Fender over a floor robot's right wheel, and upper half of its swing arm's bearings. Datum: floor under the robot's centre; x outward, y toward the tail.

- It closes a well in the chassis, x 90.5 to 134.5, y -74.2 to 38.5, rim at z 32.5. Posts for 2.9 mm screws: (96, -78.5), (139, -14), (126, 43).
- The chassis's round outer wall crosses the well's front outer corner. Its inner radius about the robot's centre is 150.9 at z 32.5.
- The arm pivots at y -55.2, z 32.5, on journals 28 across (inner wall) and 8 (outer).
- The tyre, 65 x 16 at x 103, y 0, reaches z 65. The shell above is at z 69.
- The arm drops 28 degrees and must stop at both ends. Raised, its case tops out at z 54.9, y 0. Dropped, its 4.4 mm lug is at y -48.7, z 58.7.
- A 10 N spring runs from the arm to y 16.5, at x 119.2, z 58.7, hooked on from above.
- A switch, 12.8 x 6.5 x 5.8, at (107.5, -62.4), z 51.1 to 57.6, senses the drop.

Hair and grit get in. 100,000 a year.

Height is the tight dimension: 4 mm between tyre and shell. A 2 mm roof with its top at z 68.5 leaves 1.5 mm over the tyre and 0.5 under the shell.

The housing is one ABS moulding with side walls of about 2.5 mm, parted at z 32.5 through the pivot line. The bearings are therefore plain half-rounds, 28.3 and 8.3 across, closed by the chassis below. The arm drops in and the housing traps it, held by three ears over the posts.

Ribs under the roof do the rest. One at y 0 reaches down to z 54.9 and stops the raised case. Another, with its face at y -46.5, stops the lug when the arm has dropped.

A slot through the roof, 9.2 wide, lets the spring be hooked on from above. Its rear end is a shelf with a 4 mm post for the spring's eye. The post rises to z 68.5, so the shell above keeps the eye on.

A pocket beside the slot holds the switch, with a gutter for its lead.

The part in build123d (millimetres):

```python
"""Right wheel housing. It is drawn with x outward, then mirrored: the finished part lies at negative x."""

import math
from build123d import *

WALL = 2
TANK_WALL = 2.5
DRAFT = 1
RIB_DRAFT = 0.6
SHUT_OFF = 3  # lean of the faces on which the halves of a mould meet
TANK_COVE = TANK_WALL / 2
CLEAR = 3.3
EAR_T = 2
GLUE = 0.1  # play of a glued seat
SWITCH_L = 12.8
SWITCH_T = 5.8
WHEEL_X = 103
WHEEL_D = 65
AXLE_Z = WHEEL_D / 2
FACE_X = WHEEL_X + 9
WHEEL_STAGES = [(0.5, 12, 44), (0.6, 12, 48), (0.8, 12, 46)]  # module, pinion, wheel; straight teeth throughout
WHEEL_CENTRES = [sum(m * (a + b) / 2 for m, a, b in WHEEL_STAGES[:k]) for k in range(4)]
ARM_L = WHEEL_CENTRES[-1]
ARM_DROP = 28
CASE_H = 15
TAIL_D = 44.4
BARREL_D, TRUNNION_D = 28, 8
LUG_R = 27
HOOK_D = 4.4
LUG = (-LUG_R * math.sin(math.radians(ARM_DROP / 2)), LUG_R * math.cos(math.radians(ARM_DROP / 2)))
WHEEL_SPRING_X = FACE_X + 7.2
WHEEL_SPRING_L = 76
WHEEL_SPRING_Y, WHEEL_SPRING_Z = -ARM_L + LUG[0] + HOOK_D / 2, AXLE_Z + LUG[1]
WELL_X, WELL_Y, WELL_WALL, HOUSING_Z = (90.5, 134.5), (-74.2, 38.5), 2.5, 68.5
HOUSING_EARS = [(96, -78.5), (139, -14), (126, 43)]
DROP_SWITCH = (107.5, -62.4, 56.1)


def disc(d, *centres):
    with BuildSketch() as sketch:
        with Locations(*centres or [(0, 0)]):
            Circle(d / 2)
    return sketch.sketch


def slab(x0, x1, y0, y1, r=0, inset=0):
    with BuildSketch() as sketch:
        with Locations(((x0 + x1) / 2, (y0 + y1) / 2)):
            size = (abs(x1 - x0) - 2 * inset, abs(y1 - y0) - 2 * inset)
            RectangleRounded(*size, r - inset) if r > max(inset, 0) else Rectangle(*size)
    return sketch.sketch


def slabs(spans, r=0):
    return Sketch([slab(*span, r).face() for span in spans])


def outline(*corners):
    """A polygon; a corner's third number is its radius."""
    turn = sum(a[0] * b[1] - a[1] * b[0] for a, b in zip(corners, corners[1:] + corners[:1]))
    with BuildSketch() as sketch:
        Polygon(*[c[:2] for c in corners][:: 1 if turn > 0 else -1], align=None)
        for x, y, r in (c for c in corners if len(c) > 2 and c[2] > 0):
            fillet(sketch.vertices().sort_by_distance((x, y, 0))[0], r)
    return sketch.sketch


def pad(sketch, z0, z1, draft=DRAFT, on=Plane.XY, mode=Mode.ADD):
    """Extrudes the sketch from z0, where it has its size, to z1, narrowing by the draft."""
    solids = []
    for face in sketch.faces():
        solid = extrude(face, amount=abs(z1 - z0), dir=(0, 0, 1), mode=Mode.PRIVATE).solid()
        if draft:
            solid = solid.draft([f for f in solid.faces() if abs(f.normal_at().Z) < 0.5], Plane.XY, draft)
        solids.append(on.offset(z0) * (solid if z1 > z0 else solid.mirror(Plane.XY)))
    if mode != Mode.PRIVATE:
        add(solids, mode=mode)
    return Part(solids)


def pocket(sketch, z0, z1, draft=DRAFT, on=Plane.XY):
    pad(sketch, z0, z1, draft, on, Mode.SUBTRACT)


def level_edges(shape, z):
    return [edge for edge in shape.edges() if all(abs((edge @ t).Z - z) < 1e-4 for t in (0, 0.4, 1))]


def capped(sketch, z0, z1, r, draft=DRAFT, mode=Mode.ADD):
    """A pad that is rounded at its far end; taken away, it leaves a pocket with a cove round its floor."""
    solids = [solid.fillet(r, level_edges(solid, z1)) for solid in pad(sketch, z0, z1, draft, mode=Mode.PRIVATE).solids()]
    if mode != Mode.PRIVATE:
        add(solids, mode=mode)
    return Part(solids)


def holes(d, centres, z0, z1, on=Plane.XY):
    pocket(disc(d, *centres), z0, z1, 0, on)


SPRING_POST_Y = WHEEL_SPRING_Y + WHEEL_SPRING_L + HOOK_D / 2


def spring_slot(side=1):
    """Through the roof, to hook the spring on from above; its rear end is a shelf for the post."""
    x = side * WHEEL_SPRING_X
    return pad(slab(x - 4.6, x + 4.6, WHEEL_SPRING_Y - 8.4, SPRING_POST_Y + 7.2, 1.4), HOUSING_Z + 1, WHEEL_SPRING_Z - 1, SHUT_OFF, mode=Mode.PRIVATE)


def wheel_housing():
    """The fender, with the upper halves of the arm's bearings, its two stops, the spring's post and the switch's pocket."""
    (x0, x1), (y0, y1) = WELL_X, WELL_Y
    corners = lambda i: [(x0 + i, y0 + i), (x1 - 4 - 0.62 * i, y0 + i), (x1 - i, y0 + 8 + 0.24 * i), (x1 - i, y1 - i), (x0 + i, y1 - i)]
    plan = lambda i: outline(*((x, y, 4.4 - i) for x, y in corners(i)))
    under = HOUSING_Z - WALL
    front, outer, rear = HOUSING_EARS
    webs = [(front[0] - 3, front[0] + 3, front[1], y0 + 1), (x1 - 1, outer[0], outer[1] - 3, outer[1] + 3), (rear[0] - 3, rear[0] + 3, y1 - 1, rear[1])]
    capped(plan(0), AXLE_Z, HOUSING_Z, TANK_COVE + WALL, RIB_DRAFT)
    pad(disc(7, *HOUSING_EARS) + slabs(webs), AXLE_Z, AXLE_Z + EAR_T, 0)
    capped(plan(WELL_WALL - 0.1), AXLE_Z, under, TANK_COVE, RIB_DRAFT, Mode.SUBTRACT)
    holes(CLEAR, HOUSING_EARS, AXLE_Z, AXLE_Z + EAR_T)
    add(arm_seats(), mode=Mode.SUBTRACT)
    rim = FACE_X + CASE_H - 3.5
    pad(slab(rim, x1 - 1.5, -1.2, 1.2), under + 0.5, AXLE_Z + TAIL_D / 2 + 0.2, RIB_DRAFT)
    reach = -ARM_L - LUG[0] + HOOK_D / 2
    pad(slab(rim, x1 - 1.5, reach - 0.08, reach + 2.2), under + 0.5, WHEEL_SPRING_Z - 2, RIB_DRAFT)
    pad(slab(rim + 0.5, rim + 2.5, reach + 1, reach + 9), under + 0.5, WHEEL_SPRING_Z - 1.5, RIB_DRAFT)
    # The post rises to the upper shell, which keeps the hook on
    pad(slab(WHEEL_SPRING_X - 6.2, WHEEL_SPRING_X + 6.2, SPRING_POST_Y - HOOK_D / 2, SPRING_POST_Y + 9), under + 0.5, WHEEL_SPRING_Z - 3.5, RIB_DRAFT)
    add(spring_slot(), mode=Mode.SUBTRACT)
    pad(disc(HOOK_D - 0.4, (WHEEL_SPRING_X, SPRING_POST_Y + 0.1)), WHEEL_SPRING_Z - 1.5, HOUSING_Z, RIB_DRAFT)
    # The switch's pocket, and the gutter for its lead
    x, y, z = DROP_SWITCH
    seat = (x - SWITCH_T / 2, x + SWITCH_T / 2, y - SWITCH_L / 2, y + SWITCH_L / 2)
    pad(slab(seat[0] - 1.7, seat[1] + 1.7, y0 + 1.5, seat[3] + 1.7), under + 0.5, z - 2, RIB_DRAFT)
    pad(slab(x0 + 1.5, seat[0], y - 3.6, y + 3.6), under + 0.5, z + 1.5, RIB_DRAFT)
    pocket(slab(*seat, 0, -GLUE), z - 2, z + 1.5, 0)
    pocket(slab(*seat, 0, 0.6), HOUSING_Z, z + 1.5)
    pocket(slab(x0 - 1, x, y - 2, y + 2), HOUSING_Z, z + 3.2)


def arm_seats(side=1):
    seats = [(BARREL_D, WELL_X[0] - 2, WELL_X[0] + 4), (TRUNNION_D, WELL_X[1] - 4, WELL_X[1] + 2)]
    return [pad(disc(d + 0.3, (-ARM_L, AXLE_Z)), side * a, side * b, 0, Plane.YZ, Mode.PRIVATE) for d, a, b in seats]


with BuildPart() as housing:
    wheel_housing()
    mirror(about=Plane.YZ, mode=Mode.REPLACE)

result = housing.part
```
